Each end of a cartridge fuse needs a contact that closes the tube and passes 50 A to a spring clip or clamp gripping its outside. The grip is made for 50.8 mm and reaches 36 mm along from the end face. Inside comes an insulating tube, 47.5 mm across with a 3 mm wall and 2 mm chamfers, which must be bonded firmly enough for a 200 N hookstick pull. A cap 44 mm across closes the end, with a spigot of 29.9 mm; at one of the two ends, sand is poured in first. Two conductor legs, 8 x 1.2 mm with outer faces 36 mm apart, come through the end and are soldered from outside before the cap goes on. There are two per fuse, 1,200 a year.

A thin cup with a true outside is a natural deep drawing, and 1,200 a year carries the tools. I use 1.5 mm copper, drawn twice and then restruck so that the die sizes the outside to 50.8 mm. Around the wall, 232 mm² carries 50 A at only 0.22 A/mm². Silver plating keeps the sliding contact sound.

The cup is 51 mm long, which covers the grip and gives the tube about 43 mm of bonded lap. Its inside corner has a 3 mm radius, twice the thickness, so the copper draws without tearing. The mouth flares outward, which leads the tube in and turns the cut edge away from it. In the floor, a 30 mm hole takes the sand and then the cap's spigot. Two 1.5 mm slots take the legs, and the cap covers them afterwards.

The part in CadQuery (millimetres):

```python
"""Ferrule."""

from math import cos, radians, sin
import cadquery as cq

FERRULE_D, FERRULE_L, FERRULE_T, FERRULE_BEND, FLARE = 50.8, 51, 1.5, 3, 55
FILL_HOLE = 30
LEG_SLOT = 1.5
FERRULE_R = FERRULE_D / 2
LEG_W = 8
LEG_X = 18

bore, lip = FERRULE_R - FERRULE_T, FERRULE_BEND + FERRULE_T
flare_x, flare_z = bore + lip, FERRULE_L - lip * sin(radians(FLARE))  # centre of the flare's arcs


def flare_point(radius, angle):
    """The (r, z) point on a flare arc, angle degrees up from the wall."""
    return flare_x - radius * cos(radians(angle)), flare_z + radius * sin(radians(angle))


def ferrule_inside():
    """The ferrule's inner face in (r, z): floor, corner, wall and flared mouth."""
    return (
        cq.Workplane("XZ")
        .moveTo(FILL_HOLE / 2, FERRULE_T)
        .lineTo(bore - FERRULE_BEND, FERRULE_T)
        .tangentArcPoint((bore, FERRULE_T + FERRULE_BEND), relative=False)
        .lineTo(bore, flare_z)
        .threePointArc(flare_point(lip, FLARE / 2), flare_point(lip, FLARE))
    )


ferrule = (
    ferrule_inside()
    .lineTo(*flare_point(FERRULE_BEND, FLARE))
    .threePointArc(flare_point(FERRULE_BEND, FLARE / 2), (FERRULE_R, flare_z))
    .lineTo(FERRULE_R, lip)
    .tangentArcPoint((FERRULE_R - lip, 0), relative=False)
    .lineTo(FILL_HOLE / 2, 0)
    .close()
    .revolve(360, (0, 0, 0), (0, 1, 0))
)

leg_slots = (  # for the two conductor legs
    cq.Workplane("XY")
    .rarray(2 * LEG_X - LEG_SLOT, 1, 2, 1)
    .slot2D(LEG_W + LEG_SLOT, LEG_SLOT, 90)
    .extrude(FERRULE_T)
)

result = ferrule.cut(leg_slots)
```
